When a spraying drone is unfolded, this piece joins the outer arm to the inner one; when folded, it swings on a pin. Dimensions start at the parting face, x outward, y toward the pin.

- Fork on the inner arm: two lugs of 5.5 mm radius with a 12 mm gap, and a 0.5 mm washer inside each. Pin 5 m6, at (0, 14.5), free in the lugs.
- The fork's folded stop, at 120 degrees, expects a flat 5.5 mm from the pin.
- Lock sleeve: stub trapezoidal thread 45 x 2, bore 43.4 mm, engaging from x = 2.5 to 13 and pulling inward.
- Outer tube: carbon, 40 x 38 mm, begins at x = 13, drilled 3.3 mm through from top to bottom at x = 41.
- Conduit of 12.7 mm, centred at y = -5.
- 120 N of thrust upward at x = 366; 90 N by hand there when folded.
- Spray, grit, repeated locking by hand. 1,200 a year.

The pin has to turn in one half and stay fast in the other. I make it fast here: a 4.99 mm hole gives the m6 pin a light press, with 3 mm of metal round it. The tongue is 10.8 mm thick, so with both washers it runs in the fork with 0.2 mm of play.

The blank is turned 6061-T6, with the thread cut before the hinge is milled. The lugs need room above and below the tongue, and this takes most of the thread on the hinge side. About 220 degrees of the circle keep it in full. I accept that, because the underside, where the thrust pulls hardest, keeps its thread.

A plug of 37.8 mm, 39 mm long, is glued and riveted into the tube. At its root it carries 120 x 353 = 42 N m, or 35 MPa with a 35.4 mm bore.

Away from the hinge side, the end is 12 mm thick. A 22 mm way with a rounded mouth passes the leads. Hard anodising protects the thread.

The part in CadQuery (millimetres):

```python
"""Hinge tongue."""

import math
import cadquery as cq

HINGE_R = 459  # where an arm parts, under its sleeve
LEAD_IN = 0.5
TUBE_D = 40
TONGUE_RIVET_R = 500
RIVET_HOLE = 3.3
PLUG_D, PLUG_BORE = 37.8, 35.4
PIN_Y = 14.5
PIN_D = 5
PIN_PRESS = 0.01
TONGUE_T, TONGUE_R, TONGUE_HEEL_R, TONGUE_STEP_X, TONGUE_STEP_Y, TONGUE_STEP_R = 10.8, 5.5, 2.5, 10.7, 8, 2.1
TONGUE_ROOT_D = 43.1
TONGUE_PILOT_D, TONGUE_SHOULDER, TONGUE_BORE_END, TONGUE_END = 42.8, 13, 12, 52
WAY_Y, WAY_D, WAY_MOUTH_R = -5, 22, 1.5
LOCK_D, LOCK_PITCH, LOCK_START = 45, 2, 2.5  # a stub trapezoidal thread 45 x 2: five turns
LOCK_FLANK = 15
LOCK_GROOVE_TIP = 0.8
SLEEVE_D = 50


def tan(angle):
    return math.tan(math.radians(angle))


def thread_turns(pitch, tip, tip_r, base_r, turns, flank=0):
    """A thread's ridge or groove about the x axis, turn by turn."""
    base_r += math.copysign(0.3, base_r - tip_r)
    half = tip / 2 + abs(base_r - tip_r) * tan(flank)
    turn = (
        cq.Workplane("XZ")
        .polyline([(tip_r, -tip / 2), (tip_r, tip / 2), (base_r, half), (base_r, -half)])
        .close()
        .sweep(cq.Wire.makeHelix(pitch, pitch, tip_r), isFrenet=True)
        .val()
    )
    return [turn.moved(cq.Location(cq.Plane.named("YZ", (k * pitch, 0, 0)))) for k in turns]


TONGUE_RIVET = TONGUE_RIVET_R - HINGE_R


def tongue_plan():
    """The tongue seen from above, as a block."""
    flat = PIN_Y + TONGUE_R
    return (
        cq.Workplane("XY")
        .box(TONGUE_END + TONGUE_R, flat - TONGUE_STEP_Y, 2 * SLEEVE_D, centered=(False, False, True))
        .translate((-TONGUE_R, TONGUE_STEP_Y, 0))
        .edges("|Z and <X and <Y").fillet(TONGUE_HEEL_R)
        .edges("|Z and <X and >Y").fillet(TONGUE_R)
    )


def lug_room():
    """What is cut away above the tongue."""
    far = SLEEVE_D / 2
    return (
        cq.Workplane("XY")
        .box(TONGUE_STEP_X, far - TONGUE_STEP_Y, far - TONGUE_T / 2, centered=False)
        .translate((0, TONGUE_STEP_Y, TONGUE_T / 2))
        .edges("|X and <Y and <Z").fillet(TONGUE_STEP_R)
    )


def cable_way():
    """The leads' way through a hinge half, from a rounded mouth at x = 0 toward +x."""
    r, mouth = WAY_D / 2, WAY_MOUTH_R
    bulge = mouth * (1 - math.sqrt(0.5))
    return (
        cq.Workplane("XY")
        .moveTo(0, r + mouth)
        .lineTo(0, 0)
        .lineTo(TONGUE_SHOULDER, 0)
        .lineTo(TONGUE_SHOULDER, r)
        .lineTo(mouth, r)
        .threePointArc((bulge, r + bulge), (0, r + mouth))
        .close()
        .revolve(360, (0, 0, 0), (1, 0, 0))
    )


plug, bore, pilot, thread = PLUG_D / 2, PLUG_BORE / 2, TONGUE_PILOT_D / 2, LOCK_D / 2
run_in = thread - pilot
tongue = (
    cq.Workplane("XY")
    .polyline([
        (-TONGUE_R, 0), (TONGUE_BORE_END, 0), (TONGUE_BORE_END, bore), (TONGUE_END, bore),
        (TONGUE_END, plug - LEAD_IN), (TONGUE_END - LEAD_IN, plug), (TONGUE_SHOULDER, plug),
        (TONGUE_SHOULDER, pilot), (TONGUE_SHOULDER - run_in, thread), (LOCK_START + run_in, thread),
        (LOCK_START, pilot), (-TONGUE_R, pilot),
    ])
    .close()
    .revolve(360, (0, 0, 0), (1, 0, 0))
)
for groove in thread_turns(LOCK_PITCH, LOCK_GROOVE_TIP, TONGUE_ROOT_D / 2, thread, range(7), LOCK_FLANK):
    tongue = tongue.cut(cq.Workplane(obj=groove))

# the parting face, which leaves the tongue
parting = cq.Workplane("YZ").circle(SLEEVE_D / 2).extrude(-TONGUE_R).cut(
    cq.Workplane("XY")
    .box(TONGUE_R, SLEEVE_D, TONGUE_T, centered=(False, False, True))
    .translate((-TONGUE_R, TONGUE_STEP_Y, 0))
)
tongue = tongue.cut(parting)

# room for the lugs
room = lug_room()
tongue = tongue.cut(room).cut(room.mirror("XY"))

# round end, and the flat that is the folded stop
around = (
    cq.Workplane("XY")
    .box(SLEEVE_D, SLEEVE_D, SLEEVE_D, centered=(False, False, True))
    .translate((TONGUE_SHOULDER - SLEEVE_D, TONGUE_STEP_Y, 0))
    .cut(tongue_plan())
)
tongue = tongue.cut(around)

tongue = tongue.cut(cable_way().translate((0, WAY_Y, 0)))
pin_hole = cq.Workplane("XY").center(0, PIN_Y).circle((PIN_D - PIN_PRESS) / 2).extrude(TONGUE_T, both=True)
rivet_hole = cq.Workplane("XY").center(TONGUE_RIVET, 0).circle(RIVET_HOLE / 2).extrude(TUBE_D, both=True)
tongue = tongue.cut(pin_hole).cut(rivet_hole)

result = tongue
```
